- Goes between a robot's tool adapter and the round column that carries its gripper.
- Origin: the adapter's axis; y runs along the column.
- Adapter side: a 52 mm round face, with a 24.95 mm spigot standing 16 mm out of it.
- Column side: a flat milled on a 74 mm cylinder, 50.6 mm wide, from y = -54.5 to 30.5. A 25 mm recess at the origin is 5 mm deep. The spigot must centre the column too, without touching the recess's floor.
- Four M6 screws pass through everything, on a 40 mm circle at 45°.
- Gripper and part weigh up to 12 kg together and tip the column with about 12 N m.
- Every gram counts against the payload.
- 1,000 a year; workshop air.

The spigot settles the thickness. It is 16 mm long and the column's recess 5 mm deep, so the plate must be thicker than 11 mm. At 12 mm the spigot enters the column by 4 mm and stops 1 mm short of the floor.

In plan the plate is a 52 mm disc round the origin, as wide as the adapter's face, and weighs 48 g. It overhangs the flat by 0.7 mm a side. A plate of 84 by 66 mm would fill the flat lengthwise, but give the column no longer a footing, because only the adapter's 52 mm face backs the plate. Of its 158 g, about 110 g would lie outside that face and carry nothing.

Four M6 screws at about 9 kN each keep the disc's joint shut to over 200 N m, against the 12 N m that tip the column.

Aluminium 5052 weighs a third of steel, and clamped flat between two faces it has little to bear. The blank is laser cut from 12 mm plate. A laser edge is too rough and tapered to centre on, so the 25 mm bore is reamed, and the four 6.6 mm screw holes are drilled in the same jig. Black powder coat finishes the rim. At 0.06 to 0.1 mm a side it would close the bore on the spigot, which has only 0.05 mm of play, and under the screws' load it would creep and let them slacken. So the bore is plugged and both clamped faces are masked.

CAD program (CadQuery, mm):

```python
"""Column plate."""

import cadquery as cq

CLEAR = {3: 3.4, 4: 4.5, 5: 5.5, 6: 6.6, 8: 9, 10: 11, 12: 13.5, 16: 18.5}
FLANGE_RECESS = 25
FLANGE_HOLES_D = 40
COLUMN_PLATE_D, COLUMN_PLATE_THICK = 52, 12  # as wide as the adapter's face: more would carry nothing

carrier = (
    cq.Workplane("XY")
    .circle(COLUMN_PLATE_D / 2)
    .circle(FLANGE_RECESS / 2)
    .extrude(COLUMN_PLATE_THICK)
    .faces(">Z")
    .workplane(origin=(0, 0, COLUMN_PLATE_THICK))
    .polarArray(FLANGE_HOLES_D / 2, 45, 360, 4)
    .hole(CLEAR[6])
)

result = carrier
```
